- A hand lever for the three-way valve on an oven's front. It shows by its direction whether the chamber is pumped, shut or vented.
- Datum: the valve's axis, z out from the fascia.
- Stem: 8 across with two flats 6 apart, square to the lever's direction, from z 12 to 20.
- Below it, the valve's neck ends at z 11, and its nut, 19 across flats, at z 8.5.
- Motion: half a turn, with a position at each quarter. The valve has its own stops.
- Torque: 0.5 N·m.
- Beyond z 12, nothing stands within 40 of the axis.
- It must not work loose, and must come off for service.
- Room temperature, wiped with alcohol.
- 1,000 a year.

Acetal is tough, slides a little on metal and doesn't mind alcohol. A thousand a year justify a simple two-part mould, so every shape draws along the stem's axis.

The blade is 51 long and 17 wide. The tapered nose points 20 one way and the tail reaches 31 the other; at its end, 0.5 N·m takes 16 N. It is hollow from the back with 2.5 walls, so most of it doesn't sink, and its sides slope 5° to leave the mould. Beside the stem and the nut's pocket, and at the nose, it stays about 5 thick; there the front may show shallow sinks, which a longer holding pressure reduces.

A 13 mm hub reaches down to z 12, 1 mm above the neck. Its bore copies the stem with 0.2 play. The torque puts about 140 N on half of each flat. Where a set screw's hole takes some of it, about 16 mm² remain, at 9 MPa on average, which acetal stands easily.

An M3 set screw on the flat holds the lever. Thread in plastic would creep, so a steel nut sits in a pocket under the tail. The pocket's wall is acetal too, and the screw's grip on it falls with time, so a dry screw could work loose. It therefore goes in with a drop of low-strength threadlocker, which a hex key still breaks for service, and goes back with a fresh one. The screw's hole is drilled afterwards, which saves a side core.

Nothing in the part keeps it from going on the wrong way round: the two flats are alike, and half a turn out it shows pumped for vented. The instructions for fitting and service therefore say: turn the stem clockwise to its stop, which is pumping, and put the lever on with its nose up. The first pump-down then checks it: with the nose up, the vacuum gauge must fall.

The part in CadQuery (millimetres):

```python
"""Valve lever."""

import math
import cadquery as cq

CLEAR = {3: 3.4, 4: 4.5, 5: 5.5, 6: 6.6, 8: 9}  # clearance holes
BREAK = 0.5
SEAM = 0.5
STEM_D, STEM_FLAT, STEM_TOP = 8, 6, 20
LEVER_NOSE, LEVER_SHOULDER, LEVER_TAIL, LEVER_W, LEVER_TAIL_W, LEVER_TIP_W = 20, 13, 31, 17, 12, 3
LEVER_CORNER_R, LEVER_EDGE_R = 2.5, 1.5
LEVER_SLOPE, LEVER_HUB_D, LEVER_Z = 5, 13, (12, 20, 28)  # heights of the hub's foot, the blade's back and its front
LEVER_WALL, LEVER_CORE_R, LEVER_PLAY = 2.5, 1.5, 0.2
LEVER_SCREW_Z = 16  # a set screw on the stem's flat, with low-strength threadlocker
LEVER_BOSS = (10.5, 9.5)
LEVER_NUT_Y, LEVER_POCKET = -7, (5.8, 2.7)  # the screw's nut lies in a pocket
DRAFT = 1
ROOT_R = 0.6  # inside corners


def drafted(start, end, w, h=None, r=0, y=0, angle=DRAFT):
    """A moulded pad, or without h a boss, that narrows from start to end along z."""

    def section(inset):
        if h is None:
            return cq.Sketch().circle(w / 2 - inset)
        return cq.Sketch().rect(w - 2 * inset, h - 2 * inset).vertices().fillet(r - inset)

    inset = abs(end - start) * math.tan(math.radians(angle))
    return (
        cq.Workplane("XY", origin=(0, y, start))
        .placeSketch(section(0), section(inset).moved(cq.Location((0, 0, end - start))))
        .loft(ruled=True)
    )


def stem_section(d, z):
    r, flat = d / 2, (STEM_FLAT + d - STEM_D) / 2
    x = math.sqrt(r**2 - flat**2)
    return (
        cq.Workplane("XY", origin=(0, 0, z))
        .moveTo(-x, -flat)
        .lineTo(x, -flat)
        .threePointArc((r, 0), (x, flat))
        .lineTo(-x, flat)
        .threePointArc((-r, 0), (-x, -flat))
        .close()
    )


def lever_outline(nose=LEVER_NOSE, tip_w=LEVER_TIP_W):
    side = [(LEVER_TAIL_W / 2, -LEVER_TAIL), (LEVER_W / 2, 0), (LEVER_TAIL_W / 2, LEVER_SHOULDER), (tip_w / 2, nose)]
    return cq.Wire.makePolygon([*side, *[(-x, y) for x, y in side[::-1]]], close=True)


def lever_moulding():
    (foot, back, front), (boss_w, reach) = LEVER_Z, LEVER_BOSS
    boss, pocket = -reach / 2, LEVER_NUT_Y + LEVER_POCKET[1] / 2

    # pockets in the back
    blunt_w = LEVER_TIP_W + (LEVER_TAIL_W - LEVER_TIP_W) * LEVER_WALL / (LEVER_NOSE - LEVER_SHOULDER)
    inner = lever_outline(LEVER_NOSE - LEVER_WALL, blunt_w).offset2D(-LEVER_WALL)[0]
    hollow = cq.Sketch().face(inner).vertices().fillet(LEVER_CORE_R)
    cores = (
        cq.Workplane("XY", origin=(0, 0, back))
        .placeSketch(hollow)
        .extrude(front - back - LEVER_WALL, taper=LEVER_SLOPE)
        .cut(drafted(back, front, LEVER_HUB_D, angle=-DRAFT))
        .cut(drafted(back, front, 2 * LEVER_W, reach, LEVER_CORE_R, boss, -DRAFT))
        .union(drafted(STEM_TOP, front - LEVER_WALL, STEM_D - SEAM, STEM_FLAT - SEAM, LEVER_CORNER_R))
        .union(drafted(back, front - LEVER_WALL, *LEVER_POCKET, 2 * ROOT_R, pocket))
        .edges()
        .filter(lambda e: e.Center().z > back + SEAM)
        .fillet(ROOT_R)
    )

    blade = cq.Sketch().face(lever_outline()).vertices().fillet(LEVER_CORNER_R)
    rim = STEM_D / 2 + BREAK
    return (
        cq.Workplane("XY", origin=(0, 0, back))
        .placeSketch(blade)
        .extrude(front - back, taper=LEVER_SLOPE)
        .faces(">Z")
        .edges()
        .fillet(LEVER_EDGE_R)
        .cut(cores)
        .union(drafted(back, foot, LEVER_HUB_D))
        .union(drafted(back, foot, boss_w, reach, LEVER_CORE_R, boss))
        .cut(stem_section(STEM_D + LEVER_PLAY, foot).extrude(STEM_TOP - foot))
        .faces("<Z")
        .edges(cq.selectors.BoxSelector((-rim, -rim, foot - 1), (rim, rim, foot + 1), boundingbox=True))
        .chamfer(BREAK)
        .cut(cq.Workplane("XY", origin=(0, pocket, foot)).rect(*LEVER_POCKET).extrude(back - foot))
    )


screw_hole = (
    cq.Workplane("XZ", origin=(0, -LEVER_BOSS[1], LEVER_SCREW_Z))
    .circle(CLEAR[3] / 2)
    .extrude(-LEVER_BOSS[1])
)

result = lever_moulding().cut(screw_hole)
```
